A robot vacuum cleaner draws dirt through a mouth in its flat underside. This part surrounds the mouth, holds a replaceable rubber lip and glides over anything it meets. 50,000 are made a year.

Datum: the floor, and the middle of the mouth. Backward is positive.
- Underside: 9 mm above the floor. The mouth in it is 70.8 mm wide and 8.8 mm long.
- Three round recesses, 9.6 mm across, rise to 13.6 mm at 17 mm back: one in the middle, two 39 mm to the sides. Each has a pilot for a 2.9 mm thread-forming screw with a 5.5 mm head.
- Lip: a blade 84 mm wide hangs from 4.4 to 5.9 mm back. Its flange, 91 mm wide and 1.5 mm thick, runs from there to 24 mm back, with 9.4 mm openings under the recesses. It must be clamped.
- Floor joints are up to 3 mm high. Keep at least 5 mm of clearance.
- It may be driven against an obstacle with 21 N.
- Room: 110 mm wide, from 38 mm ahead to 30 mm behind.
- Owners remove it with a screwdriver.

Only 4 mm of height is available between underside and clearance limit, so the frame is a thin plate in ABS. It is 1.6 mm thick and has its lower face 6.1 mm above the floor. Its edge slopes at 45° all round, from the lower face right up to the underside, so that it rides up on an obstacle instead of catching. A slope on the plate alone would end 1.3 mm short of the underside, and an obstacle 7.7 to 9 mm high would catch on upright rims above it, or in an open gap at the back. The frame therefore measures 104.6 x 42.6 mm at the top. It ends 15.3 mm ahead of the middle of the mouth and 27.3 mm behind it, which the room allows.

The plate's upper face is at 7.7 mm. This leaves 1.3 mm for the 1.5 mm flange and clamps it by 0.2 mm. Narrow rims reach up to the underside all round; the one at the back stands 0.5 mm behind the flange. Walls 1.8 mm thick close the front and ends of the mouth, so air enters only from the floor.

The screws need more depth than the plate has. Three bosses of 9.1 mm therefore rise into the recesses, and the screw heads sit inside them, well above the floor. A push of 21 N is shared by three screws, 7 N each, which is little for their size.

The model, in build123d:

```python
"""Inlet frame. A skid round the mouth, screwed on from below, so that the lip can be changed from outside.

The origin is on the floor, 13 mm behind the middle of the mouth; +y points backward and +z up.
"""

from build123d import *

DRAFT = 1
CLEAR = 3.2
HEAD_ROOM = 6.4
BELLY_Z = 9
INLET_Y = -13
INLET_W = 70
INLET_L = 8
DUCT_FLARE = 0.8
FRAME_SCREWS = [(-39, 4), (0, 4), (39, 4)]
FRAME_T = 1.6
FRAME_W = 102
LIP_T = 1.5
LIP_W = 84
EAR_D = 9.6
EAR_Z = 13.6


def discs(points, d, plane=Plane.XY):
    with BuildSketch(plane) as sketch:
        with Locations(*[p[:2] for p in points]):
            Circle(d / 2)
    return sketch.sketch


def plates(points, w, h, r=0, plane=Plane.XY):
    with BuildSketch(plane) as sketch:
        with Locations(*points):
            RectangleRounded(w, h, r) if r else Rectangle(w, h)
    return sketch.sketch


def plate(w, h, r=0, x=0, y=0):
    return plates([(x, y)], w, h, r)


def level(edges, *heights):
    """Those of the edges that lie level at one of these heights."""
    return edges.filter_by(lambda edge: any(all(abs((edge @ t).Z - z) < 0.001 for t in (0, 0.3, 0.7)) for z in heights))


def prism(sketch, z0, z1, draft=0, mode=Mode.ADD, end=0):
    """Extrudes a sketch on XY from z0 to z1, up or down, narrowing on the way by the draft; end is the radius of the edges at z1."""
    with BuildPart() as solid:
        extrude(sketch, abs(z1 - z0), taper=draft)
        if end:
            fillet(level(solid.edges(), abs(z1 - z0)), end)
    return add(Pos(0, 0, z0) * (solid.part if z1 > z0 else solid.part.mirror(Plane.XY)), mode=mode)


def cut(sketch, z0, z1, draft=0, end=0):
    return prism(sketch, z0, z1, draft, Mode.SUBTRACT, end)


FRAME_Z = BELLY_Z - LIP_T + 0.2  # the inlet frame's top, which squeezes the lip's flange
LIP_Y = INLET_Y + (INLET_L + DUCT_FLARE) / 2

rise = BELLY_Z - FRAME_Z  # from the plate's upper face to the belly
outline, foot = plate(FRAME_W + 2 * rise, 40 + 2 * rise, 6 + rise, y=-7), FRAME_Z - FRAME_T
mouth = plate(INLET_W + DUCT_FLARE, INLET_L + DUCT_FLARE + 1, 1, y=INLET_Y + 0.5)
with BuildPart() as frame:
    prism(outline, BELLY_Z, foot, 45)  # one slope all round, from the belly down
    # Room for the lip's flange. The rims left round it seat on the belly, and the walls left inside it close the mouth's front and ends
    cut(plate(FRAME_W - 4, 36.5, 4, y=-6.75) - plate(INLET_W + DUCT_FLARE + 3.6, INLET_L + DUCT_FLARE + 1.6, y=INLET_Y - 1), BELLY_Z, FRAME_Z)
    prism(discs(FRAME_SCREWS, EAR_D - 0.5), FRAME_Z, EAR_Z, DRAFT)
    cut(mouth + plate(LIP_W + 0.6, LIP_T + 0.6, y=LIP_Y + LIP_T / 2), foot, BELLY_Z)
    cut(discs(FRAME_SCREWS, HEAD_ROOM), foot, EAR_Z - 1.8, DRAFT)
    cut(discs(FRAME_SCREWS, CLEAR), foot, EAR_Z)

result = frame.part
```
